Two opposed racks turn this pinion 90° to work a valve. Heights are from the racks' axis.

- Racks: module 2, 20°, up to 27.6 wide where they mesh, reference lines 12.6 from the pinion's axis, travel 18.85.
- Housing: it enters from below through Ø34. Foot O-ring 31 × 2 at −44.5; guide band Ø31 inside, 4.3 wide, at −39.7.
- Top: bearing Ø16.2, 37.6 to 44.5; O-ring 13 × 2 at 47.5 in Ø16.4; DIN 471 circlip, 16 × 1, from 51.5.
- Stop cam from 25.2 to 36.2: hole 17.64 square, corners on Ø20.2.
- Valve adapter: 14 mm double square, 11.5 high from −47; stem end at −35.
- Shaft end at 70: 4 mm slot, M6 thread, flats 12 across and 10 long.

Torque reaches 65 Nm at 10 bar air. 6,000 a year.

A travel of 18.85 mm for 90° means a 12 mm pitch radius, so 12 teeth. The rack lines at 12.6 mm call for a profile shift of 0.3, which also avoids undercut teeth.

The part is turned from C45 bar and hobbed; the teeth are induction hardened and the whole is nickel plated. Diameters fall from the 33.6 mm foot through the 29.2 mm teeth to the 16 mm shaft, so it can enter from below. The teeth are 28 mm wide, slightly more than the racks. Beside them the shaft is 20 mm, just under the root diameter, so the hob runs out freely. There 65 Nm gives 41 MPa in shear.

The socket is broached 13 mm deep into a Ø19.6 undercut, where the chips fall free. Both O-ring grooves give 20% squeeze.

CAD program (build123d, mm):

```python
"""Pinion."""

import math
from build123d import *

RUN = 0.04
HEIGHT = 100
MODULE = 2
TEETH = 12
SHIFT = 0.3
BACKLASH = 0.12
PRESSURE_ANGLE = 20
GEAR_W = 28
PITCH_R = MODULE * TEETH / 2
RACK_LINE = PITCH_R + SHIFT * MODULE
ROOT_R, TIP_R = RACK_LINE - 1.25 * MODULE, RACK_LINE + MODULE
PINION_FOOT, FOOT_TOP, FOOT_D, COLLAR_TOP, COLLAR_D, WAIST_D, SHAFT_D = -47, -31, 33.6, -28, 25, 20, 16
FOOT_SEAL, FOOT_GUIDE = (30.8, -45.8, -43.1), (31, -41.9, -37.4)
HEAD_SEAL, PINION_CLIP = (13.2, 46.2, 48.9), (15.2, 51.5, 52.6)  # DIN 471 16 x 1
SOCKET, SOCKET_DEPTH = 14, 13  # ISO 5211 F05 double square
RELIEF_D, RELIEF_W, PILOT_DEPTH = 19.6, 2.5, 17  # the broach runs out into this undercut, and its chips fall free
PINION_TOP, FLATS, FLATS_L, TOP_SLOT, PINION_TAP = HEIGHT / 2 + 20, 12, 10, 4, 14  # VDI/VDE 3845 shaft end
CAM_Z = 25.2
CAM_TOP = 36.2
CAM_SQUARE = 17.5
UP, DOWN = (Align.CENTER, Align.CENTER, Align.MIN), (Align.CENTER, Align.CENTER, Align.MAX)


def tan(degrees):
    return math.tan(math.radians(degrees))


def outline(points):
    """A closed face through (u, v) or (u, v, corner radius)."""
    with BuildSketch() as sketch:
        Polygon(*[p[:2] for p in points], align=None)
        for u, v, radius in (p for p in points if len(p) == 3):
            fillet(sketch.vertices().sort_by_distance((u, v))[0], radius)
    return sketch.sketch


def turned(points):
    """The (r, z) outline revolved about z."""
    with BuildPart() as part:
        with BuildSketch(Plane.XZ):
            add(outline(points))
        revolve(axis=Axis.Z)
    return part.part


def tube(inner, outer, z0, z1):
    return turned([(inner / 2, z0), (outer / 2, z0), (outer / 2, z1), (inner / 2, z1)])


def tapped(d, pitch, depth):
    """A blind thread from z = 0 down, with its tap drill and countersink."""
    core, end = (d - pitch) / 2, depth + 2 * pitch
    return turned([(0, 0), (d / 2 + 0.25, 0), (d / 2, -0.25), (d / 2, -depth), (core, -depth), (core, -end), (0, -end - core / tan(59))])


def star(flats=SOCKET, corner=0.6):
    """A double square."""
    with BuildSketch() as sketch:
        RectangleRounded(flats, flats, corner)
        RectangleRounded(flats, flats, corner, rotation=45)
    return sketch.sketch


def gear_section():
    alpha = math.radians(PRESSURE_ANGLE)
    base, involute = PITCH_R * math.cos(alpha), lambda a: math.tan(a) - a
    half = (math.pi * MODULE / 2 + 2 * SHIFT * MODULE * math.tan(alpha) - BACKLASH / 2) / (2 * PITCH_R) + involute(alpha)
    flank = [Vector(r, 0).rotate(Axis.Z, math.degrees(half - involute(math.acos(base / r)))) for r in (base + (TIP_R - base) * (k / 6) ** 1.5 for k in range(7))]
    with BuildSketch() as tooth:
        with BuildLine():
            Spline(*flank)
            Polyline((0, 0), flank[0])
            RadiusArc(flank[-1], (TIP_R, 0), TIP_R)
            mirror(about=Plane.XZ)
        make_face()
    with BuildSketch() as gear:
        Circle(ROOT_R)
        with PolarLocations(0, TEETH):
            add(tooth.sketch)
    return gear.sketch


def pinion_profile():
    """(r, z) from the foot up, as turned."""
    foot, waist, shaft, gear = FOOT_D / 2, WAIST_D / 2, (SHAFT_D - RUN) / 2, GEAR_W / 2
    return [(foot - 0.4, PINION_FOOT), (foot, PINION_FOOT + 0.4), (foot, FOOT_TOP - 1), (foot - 1, FOOT_TOP), (COLLAR_D / 2, FOOT_TOP), (COLLAR_D / 2, COLLAR_TOP), (waist, COLLAR_TOP),
            (waist, -gear), (TIP_R, -gear), (TIP_R, gear), (waist, gear), (waist, CAM_TOP - 0.5), (shaft, CAM_TOP - 0.5), (shaft, PINION_TOP - 0.5), (shaft - 0.5, PINION_TOP)]


with BuildPart() as pinion:
    add(turned([(0, PINION_FOOT), *[p for p in pinion_profile() if p[0] != TIP_R], (0, PINION_TOP)]))
    with BuildSketch():
        add(gear_section())
    extrude(amount=GEAR_W / 2, both=True)
    for root, z0, z1 in (FOOT_SEAL, FOOT_GUIDE, HEAD_SEAL, PINION_CLIP):
        add(tube(root, 2 * FOOT_D, z0, z1), mode=Mode.SUBTRACT)
    for size, z0, z1 in (((CAM_SQUARE, CAM_SQUARE), CAM_Z, CAM_TOP), ((FLATS, FOOT_D), PINION_TOP - FLATS_L, PINION_TOP)):
        with BuildSketch(Plane.XY.offset(z0)):
            Circle(FOOT_D)
            Rectangle(*size, mode=Mode.SUBTRACT)
        extrude(amount=z1 - z0, mode=Mode.SUBTRACT)
    with Locations((0, 0, PINION_TOP)):
        Box(FOOT_D, TOP_SLOT, TOP_SLOT, align=DOWN, mode=Mode.SUBTRACT)
        add(tapped(6, 1, PINION_TAP), mode=Mode.SUBTRACT)
    with BuildSketch(Plane.XY.offset(PINION_FOOT)):
        add(star())
    extrude(amount=SOCKET_DEPTH, mode=Mode.SUBTRACT)
    with Locations((0, 0, PINION_FOOT)):
        Cylinder(SOCKET / 2, PILOT_DEPTH, align=UP, mode=Mode.SUBTRACT)
    with Locations((0, 0, PINION_FOOT + SOCKET_DEPTH)):
        Cylinder(RELIEF_D / 2, RELIEF_W, align=UP, mode=Mode.SUBTRACT)

result = pinion.part
```
